Suspension rocker for a small indoor robot; 1000 a year. Datum: the pivot axis, with distances behind, ahead, above and below it.
- Pivot: a 16 mm shoulder screw, 40 mm long, with two flanged bushes (18 mm outside, 12 long, flange 24 × 1).
- Wheel axle: 52 behind, 52.5 below; 16 mm round with level flats 14 apart. It must come out downward. An 8 mm steel plate closes under it, with 6.6 mm holes 20 apart across and 16 ahead of and behind the axle.
- Castor arm: a 6 mm steel plate with its top face 44 below and 6.6 mm holes 20 apart across, 18 and 36 ahead.
- Two springs, 26 mm outside, press from above and below at 104 behind; each must end 8 from the pivot's level.
- Motion: 6° either way.
- Loads: 400 N at the wheel (57 outboard of this part's middle), castor or spring place; 12 Nm about the axle.
- Wet floors.

One milled piece of 6061 keeps pivot, axle and spring seats true to each other, and at 1000 a year it needs no casting tool. The width follows from the shoulder: 40 less two 1 mm flanges and 0.2 mm of play is 37.8 mm.

The axle lies in a slot 16.1 mm wide, open below. The slot is 13.8 mm deep against 14 mm over the flats, so the closing plate grips the axle before it meets the block. Both plates are screwed into M6 threads 16 mm deep.

The tail is 30 mm high with a 29 mm seat, 7 mm deep, in each face. That leaves the springs 1.5 mm all round to tilt. The upper seat is a cup, though: without a drain, on wet floors up to 7 mm of water would stand round the spring's foot. So a 6 mm hole runs through the middle of the 16 mm web, down into the lower seat, which is open below.

A 54 × 34 mm window takes out weight. The wall behind it is under 2 mm at its thinnest, so I count the tail as hung from the 11 mm bar above alone: 400 N × 81 mm / 762 mm³ ≈ 43 MPa, well inside 6061-T6.

The model, in CadQuery:

```python
"""Axle carrier. The pivot's axis lies along x at y = -74, z = 135; -y is ahead, z is up, and x = 0 is the part's middle."""

import math
import cadquery as cq

WALL = 3  # formed ABS shells
PITCH = {3: 0.5, 4: 0.7, 5: 0.8, 6: 1, 8: 1.25, 12: 1.75}
SIDES = (1, -1)  # above the pivot's level, then below
SKIRT_Z = 23
SHELL_TOP_Z = 247
BASE_Z = SKIRT_Z + WALL
BASE_T = 5
FLOOR_Z = BASE_Z + BASE_T
TOP_T = 5
TOP_Z = SHELL_TOP_Z - WALL - TOP_T
CASTOR_H = 85
WHEEL_D = 165
AXLE_Y = -22
AXLE_Z = WHEEL_D / 2
AXLE_D = 16
AXLE_FLATS = 14
PIVOT_Y = -74
PIVOT_Z = (FLOOR_Z + TOP_Z) / 2
PIVOT_L = 40
BUSH_OD = 18
BUSH_T = 1
END_PLAY = 0.2
CARRIER_W = PIVOT_L - 2 * BUSH_T - END_PLAY
CLAMP_L = 52
CLAMP_GAP = 0.2
CLAMP_SCREWS = [(x, y) for y in (-16, 16) for x in (10, -10)]
CASTOR_ARM_T, CASTOR_ARM_END, CASTOR_ARM_SCREWS = 6, -84, [(x, y) for y in (-110, -92) for x in (10, -10)]
CARRIER_Z, CARRIER_SEAT_Z = AXLE_Z - AXLE_FLATS / 2 + CLAMP_GAP, CASTOR_H + CASTOR_ARM_T
CARRIER_YS, CARRIER_TAIL_H, CARRIER_WINDOW = (-118, 48), 30, (-24, 122, 54, 34, 10)  # y, z, length, height and corner radius
SPRING_Y, SPRING_SEAT_D, SPRING_SEAT_DEEP, SPRING_DRAIN_D = 30, 29, 7, 6
TAP_DEEP = {6: 16, 8: 22, 12: 20}  # full thread in blind holes


def tan(degrees):
    return math.tan(math.radians(degrees))


def tapped_hole(d):
    """A blind thread's hole, upward from its mouth at the origin."""
    core, deep = (d - PITCH[d]) / 2, TAP_DEEP[d]
    drilled = deep + 4 * PITCH[d]
    points = [(0, drilled + core / tan(59)), (core, drilled), (core, deep), (d / 2, deep), (d / 2, 0), (0, 0)]
    return cq.Workplane("XZ").polyline(points).close().revolve(360, (0, 0), (0, 1))


def carrier_side():
    """The rocker from the side (y, z): the castor arm's seat, the axle's block and the tail between the springs."""
    (nose, tail), low, high, block = CARRIER_YS, PIVOT_Z - CARRIER_TAIL_H / 2, PIVOT_Z + CARRIER_TAIL_H / 2, CLAMP_L / 2
    corners = [(nose, CARRIER_SEAT_Z, 1), (CASTOR_ARM_END + 14, CARRIER_SEAT_Z, 20), (AXLE_Y - block - 2, CARRIER_Z, 2), (AXLE_Y + block, CARRIER_Z, 2), (AXLE_Y + block, low, 10),
               (tail, low, 2), (tail, high, 2), (PIVOT_Y - 11, high, 20), (nose, CARRIER_SEAT_Z + 22, 5)]
    body = cq.Workplane("YZ").polyline([(y, z) for y, z, _ in corners]).close().extrude(CARRIER_W / 2, both=True)
    for y, z, radius in corners:
        body = body.edges(cq.selectors.NearestToPointSelector((0, y, z))).fillet(radius)
    return body


def carrier_window():
    y, z, length, height, radius = CARRIER_WINDOW
    return (
        cq.Workplane("YZ", origin=(0, y, z))
        .rect(length, height)
        .extrude(CARRIER_W / 2, both=True)
        .edges("|X")
        .fillet(radius)
    )


half, deep = (AXLE_D + 0.1) / 2, AXLE_FLATS - CLAMP_GAP
pivot_bore = cq.Workplane("YZ", origin=(0, PIVOT_Y, PIVOT_Z)).circle(BUSH_OD / 2).extrude(CARRIER_W / 2, both=True)  # H7
axle_slot = (  # the axle's slot, with a lead-in
    cq.Workplane("YZ", origin=(0, AXLE_Y, CARRIER_Z))
    .polyline([(half + 2, -1), (half, 1), (half, deep), (-half, deep), (-half, 1), (-half - 2, -1)])
    .close()
    .extrude(CARRIER_W / 2, both=True)
)
carrier = (
    carrier_side()
    .cut(carrier_window())
    .cut(pivot_bore)
    .cut(axle_slot)
    .edges("%CIRCLE")
    .filter(lambda e: e.IsClosed())
    .chamfer(BUSH_T)
)

screw_hole = tapped_hole(6)
for spot in [(x, AXLE_Y + y, CARRIER_Z) for x, y in CLAMP_SCREWS] + [(x, y, CARRIER_SEAT_Z) for x, y in CASTOR_ARM_SCREWS]:
    carrier = carrier.cut(screw_hole.translate(spot))

for way in SIDES:
    seat = cq.Workplane("XY", origin=(0, SPRING_Y, PIVOT_Z + way * CARRIER_TAIL_H / 2)).cylinder(2 * SPRING_SEAT_DEEP, SPRING_SEAT_D / 2)
    carrier = carrier.cut(seat)

# the upper seat drains into the lower one
carrier = carrier.cut(cq.Workplane("XY", origin=(0, SPRING_Y, PIVOT_Z)).cylinder(CARRIER_TAIL_H, SPRING_DRAIN_D / 2))

result = carrier
```
